Please design the seal between a robot's wrist housing and its flat cover. Behind the cover is a greased gear room; outside are spatter, dust and, at times, water (IP67).

Datum is the centre of the room's 81 mm bore, x toward the robot's rear. The cover is 4 mm aluminium. Its outline is a 50 mm radius round the datum, drawn out to a tail whose two 7 mm corner radii are centred at x = 68, y = ±19. Under the tail the housing's face is solid, but the two screw holes there run into greased bores below; threadlocker seals their threads.

Nine M3 screws hold it: seven on a 92 mm circle, 40° apart, the middle one pointing away from the tail, and two at the tail's corner centres. The seal may not stand out past the cover, and the gap it leaves should stay under 1 mm. It is renewed whenever the cover comes off. 1,500 a year, plus spares.

Grease on one side decides the material: cork bound with NBR, a rubber that stands it.

A cord in a groove would need milling round an odd outline. A flat gasket needs none, and a steel-rule die cuts outline, bore and holes in one stroke.

It follows the cover's edge, and it stays solid across the tail. The opening is 82 mm, half a millimetre back from the housing's bore all round, to keep it out of the gears. That leaves a band 9 mm wide. The 3.4 mm screw holes keep 3.3 mm of sheet toward the grease and 2.3 mm toward the outside.

The sheet is 1 mm thick and is pressed to 0.8 mm. That is why it isn't solid NBR: rubber keeps its volume, so the 9 mm band grows to 11.25 mm, and about 1.1 mm stands out past the cover and 0.6 mm hangs into the bore. The cork gives way in its own pores and hardly spreads. The 4 mm cover spreads the screws' force over the 31 mm between them on the circle, and over 50 mm toward the tail. That longer stretch is the one to watch in the IP67 test.

The part in CadQuery (millimetres):

```python
"""Wrist gasket, drawn from the centre of its opening. Here x points away from the tail, opposite to the brief's x."""

import math
import cadquery as cq

FOREARM_L = 640
CLEAR = {3: 3.4, 4: 4.5, 5: 5.5, 6: 6.6, 8: 9, 10: 11, 12: 13.5, 16: 18}
GASKET_T = 1  # cork bound with NBR; solid rubber would spread past the cover
WRIST_R = 51
LID_PCD = 92
LID_TAIL = (572, 26)
WRIST_SHOULDER = 81


def polar(pcd, angles):
    return [(pcd / 2 * math.cos(math.radians(a)), pcd / 2 * math.sin(math.radians(a))) for a in angles]


def on_circle(x, y, r, angle):
    return (x + r * math.cos(angle), y + r * math.sin(angle))


lid_r = WRIST_R - 1
tail_r = 7
tail_x, tail_y = LID_TAIL[0] - FOREARM_L, LID_TAIL[1] - tail_r

LID_SCREWS = polar(LID_PCD, range(-120, 121, 40)) + [(tail_x, s * tail_y) for s in (-1, 1)]

# The straight flanks touch the round lid and the tail corners at this angle
touch = math.atan2(tail_y, tail_x) - math.acos((lid_r - tail_r) / math.hypot(tail_x, tail_y))
middle = (touch + math.pi) / 2

result = (
    cq.Workplane("XY")
    .moveTo(*on_circle(0, 0, lid_r, touch))
    .lineTo(*on_circle(tail_x, tail_y, tail_r, touch))
    .threePointArc(on_circle(tail_x, tail_y, tail_r, middle), (tail_x - tail_r, tail_y))
    .lineTo(tail_x - tail_r, -tail_y)
    .threePointArc(on_circle(tail_x, -tail_y, tail_r, -middle), on_circle(tail_x, -tail_y, tail_r, -touch))
    .lineTo(*on_circle(0, 0, lid_r, -touch))
    .threePointArc((lid_r, 0), on_circle(0, 0, lid_r, touch))
    .close()
    .moveTo(0, 0)
    .circle((WRIST_SHOULDER + 1) / 2)
    .pushPoints(LID_SCREWS)
    .circle(CLEAR[3] / 2)
    .extrude(GASKET_T)
)
```
